- Needed: a support that holds four motor leads above the turning joint of a robot, so that they twist along their length and don't rub.
- Datum: midway between two M5 threads in a flat cast pad, 14 mm apart across the robot. The pad reaches 11 mm forward and 15 mm to each side.
- A motor flange stands 9 mm behind the datum.
- The leads run vertically in a bought 24 mm P-clip. The bundle's centre must be 33.5 mm forward, 16 mm to the right and 52 mm above the pad.
- The clip's tab is 12 mm high, with a captive M5 nut 16 mm to the side of the bundle's centre. Its seat is 13.5 mm behind that centre.
- Allow for a 50 N pull in any direction.
- Dry, under a cover. 1,000 a year.

The clip's seat has to stand 20 mm ahead of the screws and 52 mm up. One bend in a strip does that, so the post is laser cut from 3 mm S235 and folded once.

The foot starts 7 mm behind the screws, which leaves 2 mm to the motor flange. It runs forward past the pad, and the upright's front face lies at 20 mm. The bend has a 3 mm inside radius and hangs clear of the casting, so it can't lift the foot.

The strip is 28 mm wide, enough for both 5.5 mm foot holes on their 14 mm pitch. A third 5.5 mm hole at 52 mm takes the clip's screw from behind, into the captive nut. The upright ends at 62 mm, just above the tab.

The bundle's centre is 33.5 mm ahead of the screws and 52 mm up, so a 50 N pull has a lever of up to √(33.5² + 52²) = 61.9 mm and gives 3,093 N mm at the foot's screws. The two holes leave 28 − 2 × 5.5 = 17 mm of width there. Over a section modulus of 17 × 3² / 6 = 25.5 mm³ that is 121 MPa, about half the 235 MPa at which S235 yields. Zinc plating protects the cut edges.

CAD program (FreeCAD, mm):

```python
"""Harness post."""

import FreeCAD as App
import Part
from FreeCAD import Vector
from math import radians, sin, cos

CLEAR = {3: 3.4, 4: 4.5, 5: 5.5, 6: 6.6, 8: 9, 10: 11, 12: 13.5, 14: 15.5, 16: 18}

POST_PITCH = 14
POST_T, POST_BEND, POST_HALF, POST_HEEL, POST_TOE, POST_H, POST_HOLE_Z = 3, 3, 14, 7, 20, 62, 52  # the harness post, about its foot's screws

inner = POST_TOE - POST_T
bend_x, bend_z = inner - POST_BEND, POST_T + POST_BEND  # centre of both bend radii


def point(x, z):
    return Vector(x, -POST_HALF, z)


def bend(radius):
    """The quarter arc of the bend, from the foot to the upright."""
    middle = point(bend_x + radius * sin(radians(45)), bend_z - radius * cos(radians(45)))
    return Part.Arc(point(bend_x, bend_z - radius), middle, point(bend_x + radius, bend_z)).toShape()


profile = Part.Wire([
    Part.makeLine(point(-POST_HEEL, 0), point(bend_x, 0)),
    bend(POST_BEND + POST_T),
    Part.makeLine(point(POST_TOE, bend_z), point(POST_TOE, POST_H)),
    Part.makeLine(point(POST_TOE, POST_H), point(inner, POST_H)),
    Part.makeLine(point(inner, POST_H), point(inner, bend_z)),
    bend(POST_BEND),
    Part.makeLine(point(bend_x, POST_T), point(-POST_HEEL, POST_T)),
    Part.makeLine(point(-POST_HEEL, POST_T), point(-POST_HEEL, 0)),
])
post = Part.Face(profile).extrude(Vector(0, 2 * POST_HALF, 0))

holes = [Part.makeCylinder(CLEAR[5] / 2, POST_T, Vector(0, way * POST_PITCH / 2, 0)) for way in (1, -1)]
holes.append(Part.makeCylinder(CLEAR[5] / 2, POST_T, Vector(inner, 0, POST_HOLE_Z), Vector(1, 0, 0)))
post = post.cut(holes)

result = post
Part.show(result)
```
